This housing holds the work spindle and its worm drive, and slides up and down a column for hypoid offset.

Datum is the work axis and the spindle nose; lengths run back from the nose. Taper roller bearings: 210 mm outside from 55 to 100, 180 mm from 442 to 480, preloaded by a nut on the spindle. The worm wheel, 372 mm across, is centred at 560. Its worm stands upright, 212 mm toward the column; the worm's end units need a 120 mm bore with faces 220 mm above and below the axis. The rear cover seats at 656.

The column's face is 170 mm to the side, from 110 to 450. It has a 70 mm channel at 280 and T-slots 18 at 150 and 410, which begin 255 mm below the axis at mid-setting. Travel is 60 mm each way. The column's foot is 305 mm below the axis.

The cut is 5 kN, 65 mm in front of the nose. The drive runs in oil. 30 a year.

Everything that must stay aligned is in one casting: both bearing seats, the worm's bore and the saddle. GJL-300 from a foam pattern gives the hollow shape and slideways that can be scraped.

The front bearing takes 5 kN x 526 / 384 = 6.9 kN. A barrel of 270 mm with 27 mm walls joins the two seats, which are bored in line. Shoulders between them back the outer rings, so the spindle's nut can preload the pair.

Behind the barrel a case of 430 mm outside and 380 mm inside clears the worm wheel and holds the oil. At the lowest setting it is still 30 mm above the column's foot.

The saddle is 340 x 460 x 45 mm, with a tongue for the channel and a thick web to the barrel. Its four M16 clamps sit 165 mm below and 195 mm above the axis. At 195 mm below, the 28 mm T-nuts would leave their slots at the lowest offset.

CAD program (CadQuery, mm):

```python
"""Workhead."""

import cadquery as cq


def tight(d):
    """The interference of a bearing ring or seal of that diameter in its seat."""
    return 0.03 if d <= 80 else 0.04 if d <= 200 else 0.08


# Screws are (diameter, length, grip); the thread begins grip below the seat of the head
# Threads are (diameter, pitch, depth)
PLAY = 0.05  # running and sliding fits
PITCH = {4: 0.7, 5: 0.8, 6: 1, 8: 1.25, 10: 1.5, 12: 1.75, 16: 2, 20: 2.5, 24: 3}
CLEAR = {4: 4.5, 5: 5.5, 6: 6.6, 8: 9, 10: 11, 12: 13.5, 16: 17.5, 20: 22, 24: 26}
STOP_PIN, STOP_PIN_LENGTH, STOP_PIN_OUT = 16, 40, 12
STOP_PIN_SUNK, STOP_SLOT = STOP_PIN_LENGTH - STOP_PIN_OUT, (STOP_PIN + 0.2, STOP_PIN_OUT + 1)  # the slot: width, depth
G12 = (20.96, 1.814, 18)
M10X1 = (10, 1, 11)
LEAD_IN = 2
GROOVE = {2: (2.7, 1.6), 3: (4, 2.4), 4: (5.4, 3.2), 5: (6.7, 4)}  # O-ring cord: width, depth
OFFSET_RANGE = (-60, 60)  # hypoid offset, for pinions of either hand
BELL_SPIGOT = 120
BELL_FLANGE = 190
BELL_FOOT = 20
BELL_BOLTS = 160
MESH_SPACER = 6  # ground to shift the dual-lead worm: 1 less takes up 0.015 of backlash
BELL_SCREWS = (12, 45, BELL_FOOT)
WORM_CAP_Z = (-50, 16)
WORM_CAP_SCREWS = (12, 35, WORM_CAP_Z[1])
PAD = 4  # height of a machined pad on a casting
PORT_BOSS = 44
WORM_BOSS_D = BELL_SPIGOT + 40
CLAMP_GRIP = 45
T_TONGUE = 17.6
TONGUE_POCKET, TONGUE_POCKET_DEPTH = ((42, T_TONGUE + 0.1), 6), 7
CHANNEL_WIDTH = 70
TONGUE = 10
SCREW_SUNK = 35
HAND_D = 24
HAND_NUT, HAND_NUT_SUNK, HAND_NUT_INSET = (66, 50, 60), 5, 50  # it is let so deep into the tongue, its middle so far from the tongue's end
HAND_NUT_SCREWS = (10, 65, CLAMP_GRIP + TONGUE - HAND_NUT_SUNK)
HAND_NUT_GREASE = (6, SCREW_SUNK + CLAMP_GRIP - HAND_D / 2 + 3)  # diameter, depth
COLUMN_X = (110, 450)
COLUMN_Y = (-430, -170)
SADDLE_HALF, HEAD_SLOTS, HEAD_CHANNEL = 230, (COLUMN_X[0] + 40, COLUMN_X[1] - 40), sum(COLUMN_X) / 2
HEAD_CLAMP_ROWS = (-165, 195)  # from the work axis; the lower T-nuts stay in their slots at the lowest offset
HEAD_CLAMPS = [(y, z) for z in HEAD_SLOTS for y in HEAD_CLAMP_ROWS]
HEAD_NUT_Y = SADDLE_HALF - HAND_NUT_INSET
HEAD_STOP = (COLUMN_Y[1] + STOP_PIN_OUT - STOP_PIN_LENGTH, -100, 205)
B32028, B32024, WORK_BEARINGS = (210, 45), (180, 38), (55, 480)  # outside and width of each; backs of the cones
BARREL_D, WHEEL_CASE_D, WHEEL_CASE_Z, WHEEL_ROOM = 270, 430, (458, 656), 380
WORK_CAP_SCREWS = (10, 30, 12)
WORK_WORM_SET = (4, 90, 64)
WORK_WHEEL_AT = 560
WORK_WORM_HALF = 220
WORK_WORM_X = -(WORK_WORM_SET[0] * WORK_WORM_SET[1] + WORK_WORM_SET[2]) / 2
WORK_CAP_SEAL = (215, 3)  # bore, cord
HEAD_PORT_Y, HEAD_PORT_Z = WHEEL_CASE_D / 2 + PAD, WORK_WHEEL_AT + 40
HEAD_EYE, HEAD_EYE_AT = (16, 27, 0), (0, BARREL_D / 2 + 14, 420)
HEAD_COVER_SCREWS = (8, 35, 20)


def core_of(d, pitch):
    """The stock drill for a thread's core hole."""
    return round(d - pitch, 1) if d - pitch <= 13 else round(2 * (d - pitch)) / 2


def tapped(mouths, screws):
    """Tapped holes two pitches past the tips, their core holes three pitches further."""
    d, length, grip = screws
    deep = length - grip + 2 * PITCH[d]
    threads = mouths.circle(d / 2).extrude(-deep)
    cores = mouths.circle(core_of(d, PITCH[d]) / 2).extrude(-deep - 3 * PITCH[d])
    return threads.union(cores)


(front, rear), face = WORK_BEARINGS, COLUMN_Y[1]
back = face + CLAMP_GRIP
case_end = WHEEL_CASE_Z[1]
column_width = COLUMN_X[1] - COLUMN_X[0]

# Barrel and wheel case
head = (
    cq.Workplane("XY", origin=(0, 0, front)).circle(BARREL_D / 2).extrude(WHEEL_CASE_Z[0] - front)
    .union(cq.Workplane("XY", origin=(0, 0, WHEEL_CASE_Z[0])).circle(WHEEL_CASE_D / 2).extrude(case_end - WHEEL_CASE_Z[0]))
)

# Saddle with its tongue, and the block that carries the barrel
saddle = cq.Workplane("YZ", origin=(face, 0, HEAD_CHANNEL))
head = (
    head.union(saddle.rect(2 * SADDLE_HALF, column_width).extrude(CLAMP_GRIP).edges("|X").fillet(12))
    .union(saddle.rect(2 * SADDLE_HALF, CHANNEL_WIDTH - PLAY).extrude(-TONGUE))
    .union(saddle.rect(BARREL_D - 30, column_width).extrude(-face))
)

# Worm housing
worm = cq.Workplane("XY", origin=(WORK_WORM_X, 0, WORK_WHEEL_AT))
half, waist = WORK_WORM_HALF, WORK_WORM_HALF - 45
head = head.union(
    worm.polyline([
        (0, -half), (BELL_FLANGE / 2, -half), (BELL_FLANGE / 2, -waist), (WORM_BOSS_D / 2, -waist),
        (WORM_BOSS_D / 2, waist), (BELL_FLANGE / 2, waist), (BELL_FLANGE / 2, half), (0, half),
    ]).close().revolve(360, (0, 0, 0), (0, 1, 0))
)

# Bosses for filler, drain and lifting eye
ports = cq.Workplane("XZ", origin=(0, 0, HEAD_PORT_Z))
eye = cq.Workplane("ZX", origin=HEAD_EYE_AT)
head = (
    head.union(ports.circle(PORT_BOSS / 2).extrude(HEAD_PORT_Y, both=True))
    .union(eye.circle(PORT_BOSS / 2).extrude(-20))
)

# Bearing seats and wheel room, with chamfered mouths
(front_d, front_width), (rear_d, rear_width) = B32028, B32024
front_seat, rear_seat = (front_d - tight(front_d)) / 2, (rear_d - tight(rear_d)) / 2
front_mouth, rear_mouth = front_d / 2 + LEAD_IN, rear_d / 2 + LEAD_IN
head = head.cut(
    cq.Workplane("XZ").polyline([
        (0, front),
        (front_mouth, front),
        (front_seat, front + front_mouth - front_seat),
        (front_seat, front + front_width),
        (front_d / 2 - 9, front + front_width),
        (front_d / 2 - 9, front + 70),
        (BARREL_D / 2 - 27, front + 70),
        (BARREL_D / 2 - 27, rear - 62),
        (rear_d / 2 - 8, rear - 62),
        (rear_d / 2 - 8, rear - rear_width),
        (rear_seat, rear - rear_width),
        (rear_seat, rear - (rear_mouth - rear_seat)),
        (rear_mouth, rear),
        (WHEEL_ROOM / 2, rear),
        (WHEEL_ROOM / 2, case_end - LEAD_IN),
        (WHEEL_ROOM / 2 + LEAD_IN, case_end),
        (0, case_end),
    ]).close().revolve(360, (0, 0, 0), (0, 1, 0))
)

# Worm bore
bore = BELL_SPIGOT / 2
head = head.cut(
    worm.polyline([
        (0, -half), (bore + LEAD_IN, -half), (bore, LEAD_IN - half),
        (bore, half - LEAD_IN), (bore + LEAD_IN, half), (0, half),
    ]).close().revolve(360, (0, 0, 0), (0, 1, 0))
)

# Groove for the seal of the front cap
width, depth = GROOVE[WORK_CAP_SEAL[1]]
middle = sum(WORK_CAP_SEAL)
head = head.cut(
    cq.Workplane("XY", origin=(0, 0, front)).circle((middle + width) / 2).circle((middle - width) / 2).extrude(depth)
)

# Tapped holes for the worm's bell, which stands on the spacer, and for its cap
bell_foot = cq.Workplane("ZX", origin=(WORK_WORM_X, half + MESH_SPACER, WORK_WHEEL_AT))
cap_face = cq.Workplane("XZ", origin=(WORK_WORM_X, -half, WORK_WHEEL_AT))
head = (
    head.cut(tapped(bell_foot.polarArray(BELL_BOLTS / 2, 0, 360, 4), BELL_SCREWS))
    .cut(tapped(cap_face.polarArray(BELL_BOLTS / 2, 0, 360, 4), WORM_CAP_SCREWS))
)

# The groove in which a stop pin allows the offset's travel
head = head.cut(
    cq.Workplane("YZ", origin=HEAD_STOP)
    .slot2D(OFFSET_RANGE[1] - OFFSET_RANGE[0] + STOP_SLOT[0], STOP_SLOT[0])
    .extrude(STOP_PIN_SUNK + STOP_SLOT[1])
)

# Holes for the clamp screws, and pockets for the T-nuts' tongues
clamps = cq.Workplane("YZ", origin=(face, 0, 0)).pushPoints(HEAD_CLAMPS)
head = (
    head.cut(clamps.rect(*TONGUE_POCKET[0]).extrude(TONGUE_POCKET_DEPTH).edges("|X").fillet(TONGUE_POCKET[1]))
    .cut(clamps.circle(CLEAR[16] / 2).extrude(CLAMP_GRIP))
)

# The slot across the tongue that takes the thrust of the hand nut, and the holes for the nut's screws and grease
nut_seat = cq.Workplane("YZ", origin=(face - TONGUE, HEAD_NUT_Y, HEAD_CHANNEL))
nut_holes = cq.Workplane("YZ", origin=(back, HEAD_NUT_Y, HEAD_CHANNEL))
nut_screw_d, _, nut_screw_grip = HAND_NUT_SCREWS
grease_d, grease_pitch, grease_depth = M10X1
head = (
    head.cut(nut_seat.rect(HAND_NUT[2] + PLAY, CHANNEL_WIDTH + 2 * TONGUE).extrude(HAND_NUT_SUNK))
    .cut(nut_holes.pushPoints([(0, -23), (0, 23)]).circle(CLEAR[nut_screw_d] / 2).extrude(-nut_screw_grip))
    .cut(nut_holes.circle(grease_d / 2).extrude(-grease_depth))
    .cut(nut_holes.circle(core_of(grease_d, grease_pitch) / 2).extrude(-grease_depth - 3 * grease_pitch))
    .cut(nut_holes.circle(HAND_NUT_GREASE[0] / 2).extrude(-HAND_NUT_GREASE[1]))
)

# Filler and drain
port_d, port_pitch, port_depth = G12
head = head.cut(ports.circle(core_of(port_d, port_pitch) / 2).extrude(HEAD_PORT_Y, both=True))
for plane, y in (("ZX", HEAD_PORT_Y), ("XZ", -HEAD_PORT_Y)):
    head = head.cut(cq.Workplane(plane, origin=(0, y, HEAD_PORT_Z)).circle(port_d / 2).extrude(-port_depth))

# Tapped holes for the front cap, the cover and the lifting eye
front_face = cq.Workplane(cq.Plane(origin=(0, 0, front), xDir=(1, 0, 0), normal=(0, 0, -1)))
cover_face = cq.Workplane("XY", origin=(0, 0, case_end))
head = (
    head.cut(tapped(front_face.polarArray(240 / 2, 30, 360, 6), WORK_CAP_SCREWS))
    .cut(tapped(cover_face.polarArray(406 / 2, 22.5, 360, 8), HEAD_COVER_SCREWS))
    .cut(tapped(eye, HEAD_EYE))
)

result = head
```
